For indexing milling cutters, the spindle of our grinding head needs a drum that a sprung plunger can lock. It must divide a turn by 2, 3, 4, 6, 9, 12 and 18.

Distances are behind the housing's rear face, with the spindle in its indexing position. The plunger lies 34 mm above the spindle axis; its 3.9 mm tip reaches 9 mm and should enter by 3.5. The spindle steps from 44.97 to 39.97 mm at 24 mm, and the handwheel's hub starts at 37.5 mm.

The drum also holds the rear end of the return spring, 56 mm outside, which needs its seat at 24 mm and presses rearward with up to 86 N. Pushed forward by 5.5 mm, the drum must meet the housing and stop the spindle.

The operator must be able to turn the drum on the spindle to suit a tool's lip, then fix it. Cranking against the plunger gives 1.7 N m. Oil and abrasive dust are everywhere. Annual quantity: 500.

The smallest number that all seven counts divide is 36, so the front face has 36 holes, one every 10°. On a 68 mm circle, 4 mm holes leave 1.9 mm between them. They are reamed, because play shows in the angle: 0.1 mm of it at the tip is 0.17° at 34 mm. A torque of 1.7 N m puts 50 N on the tip, or 50 / (3.5 × 4) = 3.6 MPa in the hole, which C45 takes unhardened.

The drum is turned, 85 mm across and 32 mm long, and fills the space up to the handwheel. A recess of 57 × 18.5 mm takes the spring and brings its seat to the spindle's step. The wall between recess and holes is 3.5 mm. The face around the recess is the forward stop.

Behind the recess, 13.5 mm of hub fits the spindle with 0.03 mm of play. One M8 set screw in the hub holds the drum at any angle, which a key would not allow. Straight on the unhardened spindle, it would raise burrs that soon bind a fit with 0.03 mm of play, and an old dent would draw it off a new angle close by. So a brass pad, 6 mm across and 3 mm thick, lies in the thread ahead of the screw. Cranking puts 1.7 / 0.02 = 85 N on the pad's face; at an oily friction of 0.1 the screw must press with 850 N, which takes only about 1.4 N m on its key. A groove 7 mm long on the rim marks each hole. The finish is satin chrome against rust.

The model, in build123d:

```python
"""Index drum. z = 0 is its front face, 5.5 mm behind the housing's rear face when indexing; z runs toward the handwheel."""

from math import cos, radians, sin, sqrt
from build123d import *

SPRING_BORE = 57
PLUNGER_Z = 34
TAIL_D = 40
DRUM_D = 85
DRUM_L = 32
DRUM_TICK = (7, 0.25)
DRUM_SCREW = (30, 25)
INDEX_HOLES, INDEX_D, INDEX_DEPTH = 36, 4, 5
DRUM_RECESS = 18.5
UP, DOWN = (Align.CENTER, Align.CENTER, Align.MIN), (Align.CENTER, Align.CENTER, Align.MAX)
FLIP = Rot(180, 0, 0)


def polar(r, angle, *z):
    return (r * cos(radians(angle)), r * sin(radians(angle)), *z)


def rod(d, z0, z1, mode=Mode.ADD):
    with Locations((0, 0, min(z0, z1))):
        Cylinder(d / 2, abs(z1 - z0), align=UP, mode=mode)


def bore(d, z0, z1):
    rod(d, z0, z1, Mode.SUBTRACT)


def reamed(d, depth):
    """A blind reamed hole under each current place, drilled a little deeper."""
    bore(d, 0, -depth)
    bore(d - 0.2, 0, -depth - 1)


def rims(*circles):
    """The current part's edges that lie on these (diameter, z) circles about z."""
    return [e for e in edges().filter_by(GeomType.CIRCLE) for d, z in circles
            if abs(e.radius - d / 2) < 1e-4 and (e.arc_center - Vector(0, 0, z)).length < 1e-4]


def facing(point, way):
    return Location(Plane(point, z_dir=way))


def radial(r, angle, z):
    return facing(polar(r, angle, z), polar(1, angle, 0))


def tick(length, depth):
    """A V-groove along z from each current place."""
    Box(depth * sqrt(2), depth * sqrt(2), abs(length), rotation=(0, 0, 45), align=UP if length > 0 else DOWN, mode=Mode.SUBTRACT)


with BuildPart() as drum:
    rod(DRUM_D, 0, DRUM_L)
    bore(TAIL_D, 0, DRUM_L)
    bore(SPRING_BORE, 0, DRUM_RECESS)
    chamfer(rims((DRUM_D, 0), (DRUM_D, DRUM_L), (SPRING_BORE, 0), (TAIL_D, DRUM_RECESS)), 0.5)
    with Locations(FLIP), PolarLocations(PLUNGER_Z, INDEX_HOLES):
        reamed(INDEX_D, INDEX_DEPTH)
    with PolarLocations(DRUM_D / 2, INDEX_HOLES):
        tick(*DRUM_TICK)
    with Locations(radial(0, *DRUM_SCREW)):
        bore(8, 0, DRUM_D)  # M8; a brass pad, 6 x 3, goes in ahead of the set screw

result = drum.part
```
